Main shell half of an SFP+ cable plug, on the latch side. x runs rearward from the cage's mouth, z up from the face opposite the latch.

- Nose 13.55 x 8.55, tip x = -47.5; latch face open for 10.4 from the tip, at least 11.9 wide. The cage's connector enters above z = 3.15.
- Card 11.6 wide, z = 5.3 to 6.3, x = -44.3 to -19.3; edge notches 2.4 x 0.8 at x = -22.9.
- Cover joins at z = 3.1 behind x = -37.3; its screws enter at (-2.2, ±4.2).
- Latch rocks on a ridge 0.7 across and 11.6 wide at x = 1.6, z = 8.9, with 90 N forward; its body is 5.8 wide. Its tongue is 2.6 wide from x = -5.15, with a keel under it 4.2 wide from x = -4.2.
- Springs 2 across, x = 3.7 to 9.3, y = ±4, z = 7.1.
- Slider 11.2 wide, top z = 9, deck from x = 10.2.
- Cable sleeve 4.94 x 4.55, x = -11 to -7, axis z = 3.1.
- Cable 4.2 across, in a boot with a flange 9.8 wide at x = 5.5 to 7.2 and a neck 7.6 wide behind it, both with their top at z = 6.
- Shield collar 0.05 thick, x = -10.3 to -3.9; on the latch face it has holes 1 across at (-7.5, ±2.55), and its ends turn down 0.65 at y = 0, x = -9 to -6.4.
- At most 14 wide outside the cage; no side cores; 200,000 a year.

The open mouth leaves only thin side walls, about 0.6 mm near the edge. I therefore give this half the whole front of the nose, so those walls stand on a 0.8 mm floor and are joined by a tip wall. That wall stops at z = 2.4, 0.75 mm clear of the connector, with a small lead-in.

At 200,000 a year the part is a nickel-plated zinc die casting, its rooms opening along one pull.

The latch's ridge rocks in a groove on both sides of the latch slot. It bears on about 2 x 2.75 x 0.55 mm, so 90 N gives 30 MPa. Two posts at x = 9.3 seat the springs, and a step just ahead of the slider's deck stops its return.

Ledges and notch keys locate the card, and a stepped cradle holds the cable sleeve. The rear block is 13.9 mm wide. The full allowance of 14.0 mm would leave nothing for the casting's tolerance, about 0.05 mm, or for the nickel, about 0.01 mm a side, so many parts would come out over 14. From 13.9 mm these two bring the block to 13.97 mm at most, and 0.9 mm of wall is left beside the latch's room. The cover's block continues this one below the joint, so I ask the cover's designer to make it 13.9 mm wide too. A band 0.15 mm deep round the nose takes a thin shield collar.

The part in FreeCAD (millimetres):

```python
"""SFP base."""

import FreeCAD as App
import Part
from FreeCAD import Vector
from math import pi, radians, tan

SIDES = (1, -1)
DRAFT = 1
OUTER_DRAFT = 0.6
WALL_DRAFT = 1.3
LABEL_DEPTH, LABEL_R = 0.15, 1.2
PLAY, FIT = 0.15, 0.1  # running and locating clearances, to each side
LEG_D = 4.2
FERRULE_D = 4.8
FERRULE_L = 4
SQUEEZE = 0.25
FERRULE_H, FERRULE_W = FERRULE_D - SQUEEZE, FERRULE_D + SQUEEZE * (pi / 2 - 1)
CARD_T = 1
CARD_LIFT = 2.25
CARD_RELIEF = 0.3
NOTCH_L = 2.4
NOTCH_DEPTH = 0.8
NOTCH_AT = 21.4
CORE_D, CORE_DEPTH = 1.5, 4.1
SPRING_D = 2
SPRING_L = 5.6
S_W, S_H, S_TIP, S_ROOM_W = 13.55, 8.55, -47.5, 12
S_OPEN = S_TIP + 10.4
S_OPEN_W = 12.2
S_EDGE = S_TIP + 3.2
S_POST_X = (-5.15, -2.5)
S_POST_W = 2.6
S_SPLIT = 3.1
S_HIGH = 9.95
S_BLOCK = 10.8
S_BLOCK_W = 13.9  # the casting's tolerance and the nickel stay within 14
S_WALL, S_TIP_WALL, S_TIP_CHAMFER, S_LABEL_X, S_LABEL_W = 0.8, 1.9, 3, (-35.8, -13), 11.4
S_TIP_TOP, S_TIP_LEAD = 2.4, 0.4  # the tip wall passes the cage's connector, 5.4 high, by 0.75
S_SEAM = S_OPEN - 0.3
S_HOOK_W = 11.2
S_CARD_W = 11.6
S_CARD_Z = S_H - CARD_LIFT
S_CLAMPS, S_CLAMP_Y = [(S_OPEN, -34.5), (-21.2, -19.4)], 5
S_SCREWS, S_FERRULE_X, S_KEEL_ROOM = [(-2.2, 4.2 * s) for s in SIDES], -11, -5.7
S_BAY_W = 11.7
S_BAY_FRONT = 0.6
S_BAY_ROOF = 9.1
S_YOKE_ROOM = 12.1
S_FLANGE_X = (5.5, 7.2)
S_FLANGE_W = 9.8
S_NECK_TOP = 6
COLLAR_R = 0.4
COLLAR_X = (-10.3, -3.9)
COLLAR_PEAK = -9
COLLAR_SEAM = 0.4
BAND_DEPTH = 0.15
BAND_W = S_W - 2 * BAND_DEPTH
BAND_TOP = S_H - BAND_DEPTH
COLLAR_FLAT = BAND_W / 2 - COLLAR_R - FIT
LAND_X, LAND_W, PEGS = -5.6, 6.2, [(-7.5, 2.55 * s) for s in SIDES]
PEG_D = 0.8
LIP_X = (COLLAR_PEAK, -6.4)
LIP_R = 0.3
LIP_H = 0.65
LATCH_W = 5.8
PIVOT = (1.6, 8.9)
PIVOT_D = 0.7
BEARING_Z = 8.7
YOKE_X = (1.2, 3)
YOKE_W = 11.6
KEEL_W = 4.2
S_SLIDER_W = 11.2
S_BAR_X = (10.2, 11.1)
S_SPRING_X = 3.7
S_SPRING_Z = 7.1
S_SEAT_ROOT = 4.4


def across(width, centre=0):
    return centre - width / 2, centre + width / 2


def grown(span, by):
    return span[0] - by, span[1] + by


def pad(x, y, z, r=0, edge=0, taper=DRAFT, pair=False):
    """A block with the plan x by y at z[0], drafted toward z[1]. r rounds its corners, edge its far edges; pair mirrors it in y."""
    length, width, height = x[1] - x[0], y[1] - y[0], abs(z[1] - z[0])
    lean = height * tan(radians(taper))
    block = Part.makeWedge(
        -length / 2, 0, -width / 2, lean - width / 2, lean - length / 2,
        length / 2, height, width / 2, width / 2 - lean, length / 2 - lean,
    )
    # The wedge rises along its own y, which is turned to point from z[0] to z[1]
    block.Placement = App.Placement(
        Vector(sum(x) / 2, sum(y) / 2, z[0]),
        App.Rotation(Vector(1, 0, 0), 90 if z[1] > z[0] else -90),
    )
    if r:
        block = block.makeFillet(r, [e for e in block.Edges if e.BoundBox.ZLength > 0.01])
    if edge:
        far = max(block.Faces, key=lambda f: abs(f.CenterOfMass.z - z[0]))
        block = block.makeFillet(edge, [e for e in far.Edges if r or e.BoundBox.YLength < 0.01])
    if pair:
        block = block.fuse(pad(x, (-y[1], -y[0]), z, r, edge, taper))
    return block


def prism(points, direction):
    return Part.Face(Part.makePolygon(points + points[:1])).extrude(direction)


def side_profile(points, width):
    """An outline in x and z, extruded to both sides."""
    return prism([Vector(x, -width / 2, z) for x, z in points], Vector(0, width, 0))


def sfp_nose(face):
    return pad((S_TIP, COLLAR_X[0] - FIT), across(S_W), (S_SPLIT, face), r=0.5, edge=0.3, taper=OUTER_DRAFT)


def sfp_base_outside():
    band, step = (BAND_TOP, S_H), COLLAR_X[0] - FIT
    # The base has the whole nose, so its side walls stand on a floor
    body = (
        sfp_nose(0)
        .cut(pad((S_SEAM, 0), across(2 * S_W), (S_SPLIT, -1), taper=0))
        .fuse(sfp_nose(S_H))
    )
    # Recessed band for the collar, and rear block
    body = (
        body
        .fuse(pad((COLLAR_X[0] - 1, 1), across(BAND_W), (S_SPLIT, BAND_TOP), edge=COLLAR_R, taper=OUTER_DRAFT))
        .fuse(pad((0, S_BLOCK), across(S_BLOCK_W), (S_SPLIT, S_HIGH), r=0.3, edge=0.2, taper=WALL_DRAFT))
        .cut(side_profile([(S_TIP, S_H - S_TIP_CHAMFER), (S_TIP + S_TIP_CHAMFER, S_H), (S_TIP, S_H)], S_W))
        .cut(pad(S_LABEL_X, across(S_LABEL_W), (S_H, S_H - LABEL_DEPTH), r=LABEL_R, taper=0))
    )
    # Lands, pegs and a groove that hold the collar
    land = prism(
        [
            Vector(step - 1, -COLLAR_FLAT, BAND_TOP),
            Vector(step, -COLLAR_FLAT, BAND_TOP),
            Vector(COLLAR_PEAK - FIT, 0, BAND_TOP),
            Vector(step, COLLAR_FLAT, BAND_TOP),
            Vector(step - 1, COLLAR_FLAT, BAND_TOP),
        ],
        Vector(0, 0, BAND_DEPTH),
    )
    body = body.fuse(land).fuse(pad((LAND_X + FIT, 1), across(LAND_W - 2 * FIT), band, r=0.5, taper=0))
    for x, y in PEGS:
        body = body.fuse(Part.makeCylinder(PEG_D / 2, BAND_DEPTH, Vector(x, y, BAND_TOP)))
    return body.cut(
        pad(grown(LIP_X, FIT), across(COLLAR_SEAM + 2 * LIP_R), (BAND_TOP, BAND_TOP - LIP_H - FIT), taper=2 * DRAFT)
    )


roof, spring_roof, rear = S_H - S_WALL, S_SPRING_Z + SPRING_D / 2 + FIT, S_BAR_X[0] - FIT
base = sfp_base_outside()

# Room for the card, the cradle that flattens the ferrule, and the leg's way
leg_way = Part.makeCylinder(LEG_D / 2, S_FLANGE_X[0] - S_FERRULE_X - 1)
leg_way.Placement = App.Placement(Vector(S_FERRULE_X + 1, 0, S_SPLIT), App.Rotation(Vector(0, 1, 0), 90))
base = (
    base
    .cut(pad((S_OPEN - 2, S_FERRULE_X), across(S_ROOM_W), (S_SPLIT, roof), r=0.5, edge=0.4, taper=WALL_DRAFT))
    .cut(pad(
        (S_FERRULE_X - 1, S_FERRULE_X + FERRULE_L + FIT),
        across(FERRULE_W + PLAY),
        (S_SPLIT, S_SPLIT + FERRULE_H / 2),
        edge=LEG_D / 2,
        taper=WALL_DRAFT,
    ))
    .cut(leg_way)
)

# Bulkhead, card clamps and keys, screw holes
base = base.fuse(
    pad((S_OPEN - 1, S_OPEN + 1), across(S_ROOM_W + 0.2), (roof, S_CARD_Z + CARD_RELIEF), taper=WALL_DRAFT)
)
for x in S_CLAMPS:
    base = base.fuse(pad(x, (S_CLAMP_Y, S_ROOM_W / 2 + 0.1), (roof, S_CARD_Z), taper=WALL_DRAFT, pair=True))
base = base.fuse(pad(
    across(NOTCH_L - 2 * FIT, S_EDGE + NOTCH_AT),
    (S_CARD_W / 2 - NOTCH_DEPTH + FIT, S_ROOM_W / 2 + 0.6),
    (roof, S_CARD_Z - CARD_T),
    r=0.5,
    pair=True,
))
for x, y in S_SCREWS:
    base = base.cut(Part.makeCone(
        CORE_D / 2, CORE_D / 2 - CORE_DEPTH * tan(radians(DRAFT)), CORE_DEPTH, Vector(x, y, S_SPLIT)
    ))

# The nose is open over the card's fingers, and over its tip wall
lean = (S_H - S_TIP_TOP) * tan(radians(WALL_DRAFT))
base = (
    base
    .cut(pad((S_TIP - 1, S_OPEN), across(S_OPEN_W), (S_H, S_TIP_TOP), taper=WALL_DRAFT))
    .cut(pad(
        (S_TIP + S_TIP_WALL, S_OPEN - lean), across(S_OPEN_W - 2 * lean), (S_TIP_TOP, S_WALL), taper=WALL_DRAFT
    ))
    .cut(side_profile(
        [
            (S_TIP - 1, S_TIP_TOP - S_TIP_LEAD),
            (S_TIP, S_TIP_TOP - S_TIP_LEAD),
            (S_TIP + S_TIP_LEAD, S_TIP_TOP),
            (S_TIP - 1, S_TIP_TOP),
        ],
        S_HOOK_W,
    ))
)

# Rooms for the latch's keel and yoke, the groove in which it rocks, and the slider's bay
base = base.cut(pad((S_KEEL_ROOM, 1), across(KEEL_W + 0.6), (S_SPLIT, roof), r=0.5, taper=WALL_DRAFT))
for end, z in ((YOKE_X[1] + 0.4, BEARING_Z), (S_FLANGE_X[0], spring_roof)):
    base = base.cut(pad((S_BAY_FRONT, end), across(S_YOKE_ROOM), (S_SPLIT, z), taper=WALL_DRAFT))
base = (
    base
    .cut(pad(
        (PIVOT[0] - PIVOT_D / 2 - FIT / 2, PIVOT[0] + PIVOT_D / 2 + FIT),
        across(YOKE_W + 0.2),
        (BEARING_Z, PIVOT[1] + PIVOT_D / 2 + FIT / 2),
    ))
    .cut(pad((S_SEAT_ROOT, S_BLOCK + 1), across(S_BAY_W), (S_SPLIT, spring_roof), taper=WALL_DRAFT))
    .cut(pad((rear, S_BLOCK + 1), across(S_SLIDER_W + 0.25), (spring_roof, S_BAY_ROOF)))
)

# Two posts seat the springs, and hold the boot's neck down
base = base.fuse(
    pad((S_SPRING_X + SPRING_L, rear), (LATCH_W / 2, S_FLANGE_W / 2), (spring_roof, S_NECK_TOP), pair=True)
)

# Slots for the latch
base = (
    base
    .cut(pad((0, S_BLOCK + 1), across(LATCH_W + 2 * PLAY), (S_SPLIT, S_HIGH), taper=0))
    .cut(pad((S_POST_X[0] - FIT - PLAY, 1), across(S_POST_W + 2 * PLAY), (roof, S_HIGH), r=0.6, taper=0))
)

result = base.removeSplitter()
Part.show(result)
```
